- Lifts a quarter of a 112 g quadcopter: 0.275 N in a hover, about 0.44 N at full throttle and 3.8 V. Turns anticlockwise seen from above.
- Motor: plain 1.0 mm shaft standing 4.7 mm above the can's top face, which is the datum. Rated torque 2 mN m; 22,700 rpm at full throttle and 3.8 V.
- The nearest neighbouring shaft is 81 mm away and carries a propeller of the same size; the circles must not meet.
- Pushed on by hand and pulled off for service, with no screw or glue.
- Indoor air; an occasional light touch on a cage bar.
- 40,000 a year of this hand.

Low hover power wants the largest disc that fits: 76.2 mm leaves 4.8 mm between neighbours. Two blades twist from 24 degrees near the root to 5.5 at the tip, since the tip moves fastest. The chord is widest, 9.5 mm, at a radius of 12 mm.

I mould it in PA6, which is tough in thin sections. The blades are cambered plates, 0.62 to 0.72 mm thick over most of their length, enough for nylon to reach the tip, and bevelled to 0.25 mm at both edges.

At 22,700 rpm each blade, about 0.17 g, pulls with some 18 N. The blade thickens to 0.96 mm at a radius of 4 mm and further toward the hub, which keeps that below about 6 MPa.

The hub's bore is 1.02 mm with three ribs on a 0.8 mm circle. The shaft flattens the ribs, so the grip depends little on the bore's tolerance. The bore is 4.4 mm deep and leaves the hub clear of the can.

CAD program (CadQuery, mm):

```python
"""Propeller CCW. z = 0 is the hub's lower face, which sits 0.6 mm above the can's top face."""

import math
import cadquery as cq

SIDES = (1, -1)
SHAFT_D = 1
PROP_D = 76.2
HUB_D = 4.4
HUB_H = 8.1
HUB_BORE_DEPTH = 4.4
HUB_BORE, HUB_CRUSH_D = 1.02, SHAFT_D - 0.2  # three ribs in the bore, which the shaft flattens
BLADE_Z = 4.9
BLADE = [(1.2, 1.3, -1.3, 22, 1.3), (4, 1.9, -2.6, 24, 1.05), (8, 2.7, -5.3, 21, 0.85), (12, 3, -6.1, 17, 0.75), (18, 2.8, -5.4, 12, 0.7),
         (26, 2.3, -3.8, 8.5, 0.66), (32, 1.9, -2.8, 7, 0.63), (PROP_D / 2, 1.5, -1.9, 5.5, 0.62)]  # the pitch that hovers 112 g on the least torque
BLADE_CAMBER, BLADE_TIP = 0.055, 1
BLADE_WALL, BLADE_LAND, BLADE_BEVELS = 0.62, 0.25, (0.25, 0.55)  # the least wall that nylon fills, bevelled to a land at both edges


def blade_point(row, f, rise=0.0):
    """A place (y, z) on the camber line of a blade section: f is 0 at the leading edge and 1 at the trailing edge."""
    _, lead, trail, pitch, _ = row
    y = lead + (trail - lead) * f
    return y, BLADE_Z + y * math.tan(math.radians(pitch)) + 4 * BLADE_CAMBER * (lead - trail) * f * (1 - f) + rise


def blade_section(row):
    """A cambered plate with a short nose and a longer tail."""
    nose, tail = (bevel / (row[1] - row[2]) for bevel in BLADE_BEVELS)
    stations = ((0, BLADE_LAND), (nose, BLADE_WALL), (0.45, row[4]), (1 - tail, BLADE_WALL), (1, BLADE_LAND))
    upper, lower = ([blade_point(row, f, s * t / 2) for f, t in stations] for s in SIDES)
    return (
        cq.Workplane("YZ", origin=(row[0], 0, 0))
        .moveTo(*upper[1])
        .threePointArc(upper[2], upper[3])
        .lineTo(*upper[4])
        .lineTo(*lower[4])
        .lineTo(*lower[3])
        .threePointArc(lower[2], lower[1])
        .lineTo(*lower[0])
        .lineTo(*upper[0])
        .close()
        .val()
    )


def rounded_blade():
    tip, lead, trail = BLADE[-1][:3]
    end, middle = tip + 0.03, (lead + trail) / 2
    blade = cq.Workplane(obj=cq.Solid.makeLoft([blade_section(row) for row in BLADE]))
    outline = (
        cq.Workplane("XY", origin=(end - 2.5, middle, 0))
        .rect(5, lead - trail + 0.3)
        .extrude(HUB_H)
        .edges("|Z")
        .fillet(BLADE_TIP)
    )
    corners = (
        cq.Workplane("XY", origin=(end, middle, 0))
        .rect(2 * BLADE_TIP - 0.1, 10)
        .extrude(HUB_H)
        .cut(outline)
    )
    return blade.cut(corners)


def make_propeller_ccw():
    r, shoulder = HUB_D / 2, HUB_H - HUB_D / 2
    propeller = (
        cq.Workplane("XZ")
        .polyline([(0, HUB_H), (0, HUB_BORE_DEPTH), (HUB_BORE / 2, HUB_BORE_DEPTH), (HUB_BORE / 2, 0.3),
                   (HUB_BORE / 2 + 0.3, 0), (r - 0.4, 0), (r, BLADE_Z - 0.9), (r, shoulder)])
        .threePointArc((r * math.sqrt(0.5), shoulder + r * math.sqrt(0.5)), (0, HUB_H))
        .close()
        .revolve(360, (0, 0, 0), (0, 1, 0))
    )
    rib = (
        cq.Workplane("XY", origin=(HUB_CRUSH_D / 2, 0, 0.4))
        .polyline([(0, -0.07), (0.3, -0.3), (0.3, 0.3), (0, 0.07)])
        .close()
        .extrude(HUB_BORE_DEPTH - 0.4)
    )
    for angle in (0, 120, 240):
        propeller = propeller.union(rib.rotate((0, 0, 0), (0, 0, 1), angle))
    blade = rounded_blade()
    return propeller.union(blade).union(blade.rotate((0, 0, 0), (0, 0, 1), 180))


result = make_propeller_ccw()
```
